Four undriven wheels carry a pool robot, and each needs the same holder: two are steered by hand through ±15°, two stay straight; 120,000 a year. Heights are from the wheel's axis, radii from the vertical steering axis that crosses it. The robot's socket, bored 9.4 mm at its top and 9.6 mm at its foot, runs from 30.5 to 41.5 mm, with room for a 12 mm washer on top; 4 mm stop pegs at 22.5 mm radius reach down to 28 mm, ±52.1° from rearward on steered wheels and ±37.6° on straight ones; a 4 mm post enters at 21 mm radius, at −22°, 0° or +22°, to set −2°, 0° or +3°. The wheel is 45 mm across with a 17 mm long hub; its snap-in axle has an 8.2 mm journal, a 7 mm end and 24.8 mm of grip under a 13 mm head. One wheel may take 70 N; the pocket's radius is at least 30 mm.

One moulding serves both uses because only the pegs differ. Its tail is a sector of ±32°: between the wide pegs it swings 15° each way, between the close ones half a degree. Three 4.2 mm holes in the tail lie at −20°, 0° and +19°, so lining one up with the post's place turns the fork by −2°, 0° or +3°.

Glass-filled PP is stiff and stands chlorine. 70 N puts only about 0.4 MPa into two legs 24 mm wide. They thin from 3.9 mm at the plate to 3.3 mm at the axle, for draft, and ribs brace them outside, ending 2.5 mm above the axle's head.

The legs stand 17.8 mm apart, 0.8 mm more than the hub. Their holes are 8.4 and 7.2 mm, to suit the stepped axle. The 3 mm plate clears the tread by 5 mm. The 9 mm stem stands 0.2 mm above the socket, so a screwed washer keeps the fork in without binding it.

The part in CadQuery (millimetres):

```python
"""Fork."""

from math import cos, radians, sin, tan
import cadquery as cq

FINE_DRAFT = 0.6  # ribs, bosses and bores
PLAY = 0.2  # added to the diameters of the holes for the axle and the post
MEDIUM, LARGE = 2.9, 3.9
PILOT = {MEDIUM: 2.4, LARGE: 3.3}
WALL = 3.5  # the robot's wall over the wheel's pocket
RIM_Z = 58
WHEEL_D = 45
AXLE_Z = WHEEL_D / 2
AXLE_D = 8.2
AXLE_NECK_D = 7
FORK_GAP, FORK_LEG_T, FORK_LEG_W, FORK_R, FORK_PLATE_T = 17.8, 3.6, 24, 18.5, 3
ROCK = 1
FORK_TOP, STEM_D, STEM_TOP = RIM_Z - WALL - ROCK - 0.5, 9, 64.2
TAIL_R = 27
TAIL_ANGLE = 32
SETTINGS = {"A": (-22, -2), "B": (0, 0), "C": (22, 3)}
SET_R = 21
SET_D = 4


def slope(angle):
    return tan(radians(angle))


def polar(r, angle):
    return r * cos(radians(angle)), r * sin(radians(angle))


def peg(d, start, end, draft=FINE_DRAFT):
    """A boss or core pin along z, of diameter d at its free end and thicker toward its start."""
    length = abs(end - start)
    cone = cq.Solid.makeCone(
        d / 2 + length * slope(draft), d / 2, length,
        cq.Vector(0, 0, start), cq.Vector(0, 0, 1 if end > start else -1),
    )
    return cq.Workplane(obj=cone)


def pilot(screw, mouth, bottom):
    """The core pin of a screw's hole; it has the pilot's size half way down."""
    return peg(PILOT[screw] - abs(bottom - mouth) * slope(FINE_DRAFT), mouth, bottom)


top = FORK_TOP - AXLE_Z
under = top - FORK_PLATE_T
half, face = FORK_LEG_W / 2, FORK_GAP / 2 + FORK_LEG_T

# the leg thins toward its tip; its inner face stands at its nominal size at the axle, its outer face at the plate
lean = slope(FINE_DRAFT)
leg_section = (
    cq.Workplane("YZ")
    .polyline([
        (FORK_GAP / 2 - lean * under, under),
        (face, under),
        (face - lean * 2 * under, -under),
        (FORK_GAP / 2 + lean * under, -under),
    ])
    .close()
    .extrude(FORK_LEG_W, both=True)
)
leg = (
    cq.Workplane("XZ")
    .moveTo(half + 0.5, under)
    .lineTo(-half - 0.5, under)
    .lineTo(-half, 0)
    .threePointArc((0, -half), (half, 0))
    .close()
    .extrude(-2 * face)
    .intersect(leg_section)
)

rib_section = (
    cq.Workplane("YZ")
    .polyline([(face - 1, under), (face + 4, under), (face + 1.5, 10), (face - 1, 8.5)])
    .close()
    .extrude(2, both=True)
)
rib = (
    cq.Workplane("XY", origin=(0, face, under))
    .rect(2.2, 8)
    .extrude(-under, taper=FINE_DRAFT)
    .intersect(rib_section)
)

level = cq.Workplane("XY", origin=(0, 0, under))
tail = (
    level
    .lineTo(*polar(TAIL_R, 180 - TAIL_ANGLE))
    .threePointArc((-TAIL_R, 0), polar(TAIL_R, 180 + TAIL_ANGLE))
    .close()
    .extrude(FORK_PLATE_T)
)
setting_holes = (
    level
    .pushPoints([polar(-SET_R, angle - turn) for angle, turn in SETTINGS.values()])
    .circle((SET_D + PLAY) / 2)
    .extrude(FORK_PLATE_T)
)
axle = cq.Workplane("XZ").circle((AXLE_D + PLAY) / 2).extrude(-(face + 1))
axle_neck = cq.Workplane("XZ").circle((AXLE_NECK_D + PLAY) / 2).extrude(face + 1)

side = leg.union(rib)
fork = (
    level.circle(FORK_R).extrude(FORK_PLATE_T)
    .union(tail)
    .cut(setting_holes)
    .union(side)
    .union(side.rotate((0, 0, 0), (0, 0, 1), 180))
    .union(peg(STEM_D, top, STEM_TOP - AXLE_Z))
    .cut(pilot(LARGE, STEM_TOP - AXLE_Z, under))
    .cut(axle)
    .cut(axle_neck)
)

result = fork
```
